We need the fixed half of a small hinge for a fold-down door, two per chassis, 6,000 a year. Take everything from the pivot, a 3 mm rivet. The frame's flat front face stands 7.2 mm behind it, with holes for M3 screws 8 and 39 mm above it. The shut door's inner face is 3.6 mm in front. The door's bottom flange lies 5.1 mm below the pivot and ends 2.2 mm behind it; as the door opens, it swings up between the pivot and the frame.

The moving leaf runs alongside with a 0.2 mm gap, on the left seen from the front in both hinges. It has a tail 4 mm wide and 28 mm long that points back when the door is shut and stands upright when it is level; its front face is then 1 mm ahead of the pivot. This part must stop the tail there. Between 16 and 36 mm above the pivot the moving leaf leaves that space free while the door is shut. A person leaning on the open door puts about 340 N on the stop, some 25 mm up.

The shape is one profile along the pivot plus one step, which suits pressing and sintering in steel. Only the cross holes are drilled afterwards and tapped M3, 6 mm deep; then it is blackened.

The post is 8 mm wide and 44 mm tall, so it takes both screws. It fills the depth from the frame's face to 3.3 mm ahead of the pivot, 0.3 mm short of the shut door. The knuckle has the same 3.3 mm radius round a 3.1 mm hole. Behind it the post starts only 3 mm above the pivot: the level door's bottom flange comes up to 2.2 mm there, which leaves 0.8 mm.

The stop is a lug on the side, 3.8 mm out, from 23 to 33 mm up, within the free space. Its rear face lies 1 mm ahead of the pivot, where the upright tail arrives.

340 N acts about 2 mm out from the post. Over the lug's full 10 x 2.3 mm root that is 77 MPa. The tail bears only on the lower half, so I allow for twice that, which structural sintered steel still bears.

CAD program (FreeCAD, mm):

```python
"""Frame leaf. About the pivot, which runs along z; x points to the frame. The lug on its side is the door's stop"""

import FreeCAD as App
import Part
from FreeCAD import Vector

PIVOT_Y = -7.2
PIVOT_D = 3.1
KNUCKLE = 3.3
FRAME_LEAF_W = 8
TAIL_W = 4
LEAF_GAP = 0.2
TAIL_TIP = (-3, 1)
STOP_ZS = (23, 33)
LEAF_SCREW_ZS = (8, 39)
LEAF_TAP = 6

back, top = -PIVOT_Y, LEAF_SCREW_ZS[1] + 5

knuckle = Part.Arc(Vector(-KNUCKLE, 0, 0), Vector(0, -KNUCKLE, 0), Vector(KNUCKLE, 0, 0)).toShape()
sides = Part.makePolygon([
    Vector(KNUCKLE, 0, 0),
    Vector(4.5, 3, 0),
    Vector(back, 3, 0),
    Vector(back, top, 0),
    Vector(-KNUCKLE, top, 0),
    Vector(-KNUCKLE, 0, 0),
])
post = Part.Face(Part.Wire([knuckle] + sides.Edges)).extrude(Vector(0, 0, FRAME_LEAF_W))
post = post.cut(Part.makeCylinder(PIVOT_D / 2, FRAME_LEAF_W))
corners = [e for e in post.Edges if e.BoundBox.YMin > top - 0.01 and e.BoundBox.ZLength > 1]
post = post.makeFillet(1, corners)

stop = Part.makeBox(
    KNUCKLE - TAIL_TIP[1], STOP_ZS[1] - STOP_ZS[0], TAIL_W - LEAF_GAP,
    Vector(-KNUCKLE, STOP_ZS[0], LEAF_GAP - TAIL_W),
)

leaf = post.fuse(stop)
for y in LEAF_SCREW_ZS:
    start = Vector(back, y, FRAME_LEAF_W / 2)
    leaf = leaf.cut(Part.makeCylinder(2.5 / 2, back + KNUCKLE + 1, start, Vector(-1, 0, 0)))
    leaf = leaf.cut(Part.makeCylinder(3 / 2, LEAF_TAP, start, Vector(-1, 0, 0)))  # M3

result = leaf.removeSplitter()
Part.show(result)
```
